Design the first gear of a servo's train, which sits on the motor. Heights start 0.6 mm above the motor's nose.

The motor shaft is 1.5 mm across, with a flat 0.15 mm deep, and ends at 1.5. The mating wheel has 46 teeth, module 0.3, shifted -0.4, on an axis 8.4 mm away. Its teeth lie from 0.3 to 1.1, and it can rise 0.2 mm. The finest cutter we have is module 0.3.

The motor is fitted with this gear already on it, through a hole that narrows to 4.2 mm, under a ceiling at 2.3. The peak is 9 mN m, reversing many times a second; free speed is 12,500 rpm. It must never slip on the shaft. Greased, indoors, 50,000 a year.

On 8.4 mm centres, module 0.3 gives 56 teeth in the pair, so the pinion has 10. A profile shift of +0.4 avoids undercut and thickens the roots. Its tips are 3.81 mm across, which passes the 4.2 mm hole with about 0.2 mm a side.

The tooth force is only 0.009 / 0.0015 = 6 N, so C360 brass is strong enough and quick to cut. It is turned, drilled, broached and hobbed from bar.

The roots are 2.49 mm across, which leaves 0.5 mm of brass round the shaft. A heavy press could split that, so the interference is just 0.01 mm, enough to stop the gear from creeping off. The torque goes through a D-shaped hole that fits the shaft's flat. A 45 degree countersink at the lower end starts it on the shaft.

At 1.5 mm long, it covers the wheel's teeth through the whole 0.2 mm rise.

CAD program (CadQuery, mm):

```python
"""Motor pinion."""

import math
import cadquery as cq

EDGE_R = 0.2
SHIFT_10 = 0.4
PRESSURE_ANGLE = 20
BACKLASH = 0.015
MODULE = 0.3
TEETH = 10
TRIM = 0.05
MOTOR_PINION_L = 1.5
LIGHT_PRESS = 0.01
ROOT_BLEND = 0.35
MOTOR_SHAFT = 1.5
SHAFT_FLAT = 0.15


def polar(radius, angle):
    return radius * math.cos(math.radians(angle)), radius * math.sin(math.radians(angle))


def toothed():
    """Involute teeth, the first on +x. Each flank is the arc through three points of its involute, blended into the root."""
    alpha = math.radians(PRESSURE_ANGLE)
    pitch_r = MODULE * TEETH / 2
    tip_r = MODULE * (TEETH + 2 + 2 * SHIFT_10 - 2 * TRIM) / 2
    root_r = MODULE * (TEETH - 2.5 + 2 * SHIFT_10) / 2
    base_r, step = pitch_r * math.cos(alpha), 360 / TEETH
    thickness = MODULE * (math.pi / 2 + 2 * SHIFT_10 * math.tan(alpha)) - BACKLASH

    def flank_angle(r):
        roll = math.acos(min(base_r / r, 1))
        return math.degrees(thickness / (2 * pitch_r) + math.tan(alpha) - alpha - math.tan(roll) + roll)

    blend = ROOT_BLEND * MODULE
    foot_r, mid_r = root_r + blend, (base_r + tip_r) / 2
    foot, base, mid, tip = (flank_angle(r) for r in (foot_r, base_r, mid_r, tip_r))
    heel = foot + math.degrees(blend / root_r)

    # The blend is an arc tangent to the root circle at the heel; the waist is its middle
    heel_point, foot_point = cq.Vector(*polar(root_r, heel)), cq.Vector(*polar(foot_r, foot))
    outward = cq.Vector(*polar(1, heel))
    chord = foot_point - heel_point
    blend_r = chord.dot(chord) / (2 * chord.dot(outward))
    centre = heel_point + outward * blend_r
    waist_point = centre + (heel_point + foot_point - centre * 2).normalized() * blend_r
    waist_r, waist = waist_point.Length, math.degrees(math.atan2(waist_point.y, waist_point.x))

    outline = cq.Workplane("XY").moveTo(*polar(root_r, -heel))
    for k in range(TEETH):
        turn = k * step
        outline = (
            outline
            .threePointArc(polar(waist_r, turn - waist), polar(foot_r, turn - foot))
            .lineTo(*polar(base_r, turn - base))
            .threePointArc(polar(mid_r, turn - mid), polar(tip_r, turn - tip))
            .threePointArc(polar(tip_r, turn), polar(tip_r, turn + tip))
            .threePointArc(polar(mid_r, turn + mid), polar(base_r, turn + base))
            .lineTo(*polar(foot_r, turn + foot))
            .threePointArc(polar(waist_r, turn + waist), polar(root_r, turn + heel))
            .threePointArc(polar(root_r, turn + step / 2), polar(root_r, turn + step - heel))
        )
    return outline.close().extrude(MOTOR_PINION_L)


def motor_pinion_seat():
    """A D hole that grips the flat on the motor's shaft."""
    flat = (
        cq.Workplane("XY", origin=(MOTOR_SHAFT / 2 - SHAFT_FLAT, 0, 0))
        .box(MOTOR_SHAFT, MOTOR_SHAFT, MOTOR_PINION_L, centered=(False, True, False))
    )
    return cq.Workplane("XY").circle((MOTOR_SHAFT - LIGHT_PRESS) / 2).extrude(MOTOR_PINION_L).cut(flat)


lead_in = cq.Workplane(obj=cq.Solid.makeCone(MOTOR_SHAFT / 2 + EDGE_R, 0, MOTOR_SHAFT / 2 + EDGE_R))

result = toothed().cut(motor_pinion_seat()).cut(lead_in)
```
